A robot's gripper gets its signals and air through connectors beside the elbow. They need a carrier that technicians can reach from behind.

The datum is the middle of a cast pad, 39 × 75, with M8 threads at y = ±22. x points rearward, y up, z outward.

- Connectors: one M20 panel socket and two G1/4 bulkhead unions, facing rearward.
- Two motors lie inward of the pad: 100 mm square flanges from x = 70, centred at y = ±52, z = −91. A 46 mm cable harness passes above, its middle at z = −166, and must not rest on the upper one.
- A third motor, with a 130 mm square flange centred at (185, −210), is pulled out along z.
- Pushing in a plug takes up to 200 N.
- Dusty hall; the arm moves quickly.
- 400 a year.

Connectors that face rearward and a guard over the motors are two flanges on one flat panel, so a laser-cut sheet with two bends does it. S235, 4.76 thick, is painted after bending.

The panel lies on the pad with two 9 mm holes. At x = 170 a flange turns 76 mm outward and carries the socket and both unions in one row, 40 mm out. A 200 N push there bends the panel away from the pad with 200 × 40 = 8 N m, which the line of the screws must take. The panel is 96 mm high there, less two 9 mm holes, so it bears about 27 MPa, far below S235's yield of 235.

At y = 150 a roof turns 195 mm inward, above the upper motor's flange, which ends at y = 102. It is 81 mm long, and ends 6 mm past the harness's far side at z = −189. A roof that turned only 110 mm inward wouldn't hold the harness up: the harness's near side is at z = −143, 33 mm further in. Both bends have a 6 mm inside radius.

A tongue runs down to y = −250. Its edge at x = 110 stays 10 mm from the third motor's flange, so that motor can still be drawn out.

CAD program (build123d, mm):

```python
"""User plate. It carries the user socket and the air unions, and its roof keeps the harness off the upper motor."""

import math
from typing import NamedTuple
from build123d import *

class Holes(NamedTuple):
    """Round cuts that run into a face: drill, tap, tap through, ream, pocket, or seat (to size, with a lead-in). A "face" or "groove" clears depth above it."""
    face: Plane
    spots: list
    d: float
    depth: float
    kind: str = "drill"
    cored: float = 0  # the opening that is there before the cut
    pitch: float = 0  # of a thread that isn't metric coarse


class Flats(NamedTuple):
    """Rectangles with round corners, milled down to a face from depth above it."""
    face: Plane
    spots: list
    w: float
    h: float
    depth: float
    r: float = 25


def near(y, x=0, z=0):
    return Plane((x, y, z), (1, 0, 0), (0, -1, 0))


def rear(x, y=0, z=0):
    return Plane((x, y, z), (0, 1, 0), (1, 0, 0))


def grid(xs, ys):
    return [(x, y) for x in xs for y in ys]


def oblong(x0, x1, y0, y1, r=0):
    return [(x0, y0, r), (x1, y0, r), (x1, y1, r), (x0, y1, r)]


PITCH = {3: 0.5, 4: 0.7, 5: 0.8, 6: 1, 8: 1.25, 10: 1.5, 12: 1.75, 16: 2, 20: 2.5}  # ISO 261
CLEAR = {3: 3.4, 4: 4.5, 5: 5.5, 6: 6.6, 8: 9, 10: 11, 12: 13.5, 16: 20, 20: 22}  # ISO 273, but wider for M16
G14_CLEAR = 13.5
MID = [(0, 0)]
LEAD = 0.5  # lead-in chamfers
PANEL_T, PANEL_R = 4.76, 6  # sheet that carries threads or cables
SIDE_SCREWS = grid([0], (-22, 22))
USER_PLATE = (-16, 170, -70, 150)
USER_FLANGE, USER_ROOF = (76, 96), (195, 60, 160)  # width and top; width, front end, and rear end before 4 * PANEL_T is taken off
USER_TONGUE = (38, 110, -250)  # its sides, the second beside the elbow motor, whose flange passes it by 10, and its lower end
USER_SOCKET, USER_AIR = (62, 40), grid((-30, 10), [40])


def outline(points, plane=Plane.XY):
    """A sketch through corners (u, v) or (u, v, radius)."""
    edges, ends = [], []
    if sum(a[0] * b[1] - a[1] * b[0] for a, b in zip(points, points[1:] + points[:1])) < 0:
        points = points[::-1]
    for k, corner in enumerate(points):
        before, here, after = (Vector(*p[:2]) for p in (points[k - 1], corner, points[(k + 1) % len(points)]))
        a, b, r = (before - here).normalized(), (after - here).normalized(), sum(corner[2:])
        half = math.radians(a.get_angle(b)) / 2
        ends.append((here + a * (r / math.tan(half)), here + b * (r / math.tan(half))))
        edges.append([Edge.make_three_point_arc(ends[k][0], here + (a + b).normalized() * (r / math.sin(half) - r), ends[k][1])] if r else [])
    for k, (_, end) in enumerate(ends):
        edges[k].append(Edge.make_line(end, ends[(k + 1) % len(ends)][0]))
    return plane * Face(Wire(sum(edges, [])))


def spun(profile, plane=Plane.XY):
    """A profile (radius, height) revolved about the plane's normal."""
    return plane * Solid.revolve(outline(profile, Plane.XZ), 360, Axis.Z)


def rod(d, z0, z1, plane=Plane.XY):
    return Solid.make_cylinder(d / 2, z1 - z0, plane.offset(z0))


def tap_drill(cut):
    """A thread's core diameter, and how deep that is drilled."""
    pitch = cut.pitch or PITCH[cut.d]
    return {8: 6.8, 12: 10.2}.get(cut.d, round(cut.d - pitch, 1)), cut.depth + 2 * pitch * (cut.kind == "tap")


def cutter(cut):
    """The room that one cut leaves, with its face on z = 0."""
    if isinstance(cut, Flats):
        return Solid.extrude(outline(oblong(-cut.w / 2, cut.w / 2, -cut.h / 2, cut.h / 2, cut.r)), (0, 0, cut.depth))
    r = cut.d / 2
    if cut.kind == "seat":
        return spun([(0, -cut.depth), (r, -cut.depth), (r, -LEAD), (r + LEAD, 0), (0, 0)])
    if cut.kind == "tap":
        core, deep = tap_drill(cut)
        return spun([(0, -deep), (core / 2, -deep), (core / 2, -cut.depth), (r, -cut.depth), (r, 0), (0, 0)])
    return rod(cut.d, 0, cut.depth) if cut.kind in ("face", "groove") else rod(cut.d, -cut.depth, 0)


def on(face, spots=MID, lift=0):
    """Places on a plane or in a frame."""
    frame = face.location if isinstance(face, Plane) else face
    return [frame * Pos(u, v, lift) for u, v in spots]


def machine(*cuts):
    """Takes the cuts out of the piece that is being built."""
    add([place * room for cut in cuts for room in [cutter(cut)] for place in on(cut.face, cut.spots)], mode=Mode.SUBTRACT)


def pierce(spots, d, thickness, face=Plane.XY):
    """Plain holes through a plate that lies on the face."""
    machine(Holes(face.offset(thickness), spots, d, thickness))


def bent(line, t, r, plane):
    """The section of a sheet that lies to the right of the line, with inside radius r."""
    points = [Vector(*p) for p in line]
    ways = [(b - a).normalized() for a, b in zip(points, points[1:])]
    face, back = [], []
    for p, a, b in zip(points, ways[:1] + ways, ways + ways[-1:]):
        turn, across = a.cross(b).Z, Vector(a.Y + b.Y, -a.X - b.X) * (t / (1 + a.dot(b)))
        radii = (0, 0) if abs(turn) < 1e-9 else (r, r + t) if turn > 0 else (r + t, r)
        face.append((p.X, p.Y, radii[0]))
        back.append((p.X + across.X, p.Y + across.Y, radii[1]))
    return outline(face + back[::-1], plane)


(x0, x1, y0, y1), (out, high), (roof, roof0, roof1) = USER_PLATE, USER_FLANGE, USER_ROOF
edge, (tongue0, tongue1, low) = 4 * PANEL_T, USER_TONGUE
with BuildPart() as plate:
    extrude(outline([(x0, -36, 6), (tongue0, y0, 10), (tongue0, low, 8), (tongue1, low, 8), (tongue1, y0, 8), (x1 - edge, y0), (x1 - edge, high), (roof1 - edge, high, 3), (roof1 - edge, y1 - edge), (roof0, y1 - edge), (roof0, 100, 10), (x0, 36, 6)]), PANEL_T)
    extrude(bent([(x1 - edge, PANEL_T), (x1, PANEL_T), (x1, out)], PANEL_T, PANEL_R, near(high)), high - y0)
    extrude(bent([(y1 - edge, PANEL_T), (y1, PANEL_T), (y1, -roof)], PANEL_T, PANEL_R, rear(roof0)), roof1 - edge - roof0)
    pierce(SIDE_SCREWS, CLEAR[8], PANEL_T)
    pierce([USER_SOCKET], 20.5, PANEL_T, rear(x1))
    pierce(USER_AIR, G14_CLEAR, PANEL_T, rear(x1))

result = plate.part
```
